This part ties one front corner of a rack server to the rack's post and carries the handle by which the server is drawn out. Positions are in mm from the server's centre plane (x), the post's front face (y, rearward) and mid height (z): the M6 rack screw is at x 232.55, z 0, the post begins at x 225, and the ear must end at x 241.3. A slide rail's flat side lies at x 219.7 between flanges 35.6 apart, with M4 screws at y 18 and 46; the handle's feet have M3 threads at x 227, z ±12, and pull forward with 100 N. Indoor air; 20,000 a year, for left and right together.

I bend the ear from 2 mm galvanised steel DX51D as an angle: a face before the post and a leg along the rail. Stamping suits 20,000 pieces, and because the part is symmetrical about mid height, one die serves both sides when the ear is turned over.

The ear is 33 mm high, which leaves 1.3 mm to each rail flange. The pull acts 6.3 mm from the leg's middle, so the bend sees 100 x 6.3 / (33 x 2² / 6) = 29 MPa, far below yield.

The handle's screws enter from behind. Their heads lie partly where the post bears, so the holes are countersunk. The countersinks are 6.3 mm wide, as a standard M3 head needs: in 5.6 mm a head could stand (6.3 - 5.6) / 2 = 0.35 mm proud, and the face would not sit flat. They end 0.55 mm before the bend.

The rack hole is a slot, 9.5 x 6.8 mm, which gives an M6 screw 3.5 mm of sideways play. Two 4.5 mm holes take the leg's M4 screws, and the outer corners are rounded to 4 mm.

The model, in OpenSCAD:

```openscad
/*
Ear. The right ear, about mid height; the left one is the same, turned over.

Here y = 0 is the ear's own front face, 2 mm before the post's front face.
*/

$fn = 96;

WIDTH = 437;
SIDE = WIDTH / 2;
PANEL = 482.6;
RACK_HOLES = 465.1;
EAR_T = 2;
EAR_H = 33;
RAIL_T = 1.2;
EAR_SCREWS = [20, 48];
HANDLE_X = 225;
HANDLE_SCREWS = [-12, 12];
FOOT_X = 2;                      // of the handle's screws, outboard of its bow

BEND_R = 1.6;                    // inside the bend
CORNER_R = 4;
SLOT = [9.5, 6.8];
eps = 0.01;

leg = SIDE + RAIL_T + EAR_T / 2;
outer = leg - EAR_T / 2;
inner = leg + EAR_T / 2;
end = EAR_SCREWS[1] + 8;

function arc(c, r, from, to, n = $fn / 4) =
    [for (i = [0:n]) let (a = from + (to - from) * i / n) c + r * [cos(a), sin(a)]];

// The bent sheet, seen along z; its front runs past the panel's edge
module profile() {
    bend = [inner + BEND_R, EAR_T + BEND_R];
    polygon(concat(
        arc(bend, BEND_R + EAR_T, 180, 270),
        [[PANEL / 2 + eps, 0], [PANEL / 2 + eps, EAR_T]],
        arc(bend, BEND_R, 270, 180),
        [[inner, end], [outer, end]]
    ));
}

// The ear's outline, seen from the front, with its outboard corners rounded
module outline() {
    hull() {
        translate([outer - 1, -EAR_H / 2])
            square([1, EAR_H]);
        for (s = [-1, 1])
            translate([PANEL / 2 - CORNER_R, s * (EAR_H / 2 - CORNER_R)])
                circle(r = CORNER_R);
    }
}

module rack_slot() {
    translate([RACK_HOLES / 2, EAR_T + eps, 0])
        rotate([90, 0, 0])
            linear_extrude(EAR_T + 2 * eps)
                hull()
                    for (s = [-1, 1])
                        translate([s * (SLOT[0] - SLOT[1]) / 2, 0])
                            circle(d = SLOT[1]);
}

// Countersunk hole from z = 0 down through the sheet
module csk_hole(d, csk_d) {
    translate([0, 0, -EAR_T - eps])
        cylinder(d = d, h = EAR_T + 2 * eps);
    translate([0, 0, -csk_d / 2])
        cylinder(r1 = 0, r2 = csk_d / 2 + eps, h = csk_d / 2 + eps);
}

module ear() {
    difference() {
        intersection() {
            linear_extrude(EAR_H + 2 * eps, center = true)
                profile();
            translate([0, end + 1, 0])
                rotate([90, 0, 0])
                    linear_extrude(end + 2)
                        outline();
        }

        rack_slot();

        for (y = EAR_SCREWS)
            translate([outer - eps, y, 0])
                rotate([0, 90, 0])
                    cylinder(d = 4.5, h = EAR_T + 2 * eps);

        for (z = HANDLE_SCREWS)
            translate([HANDLE_X + FOOT_X, EAR_T, z])
                rotate([-90, 0, 0])
                    csk_hole(3.3, 6.3);      // a standard M3 head lies flush
    }
}

ear();
```
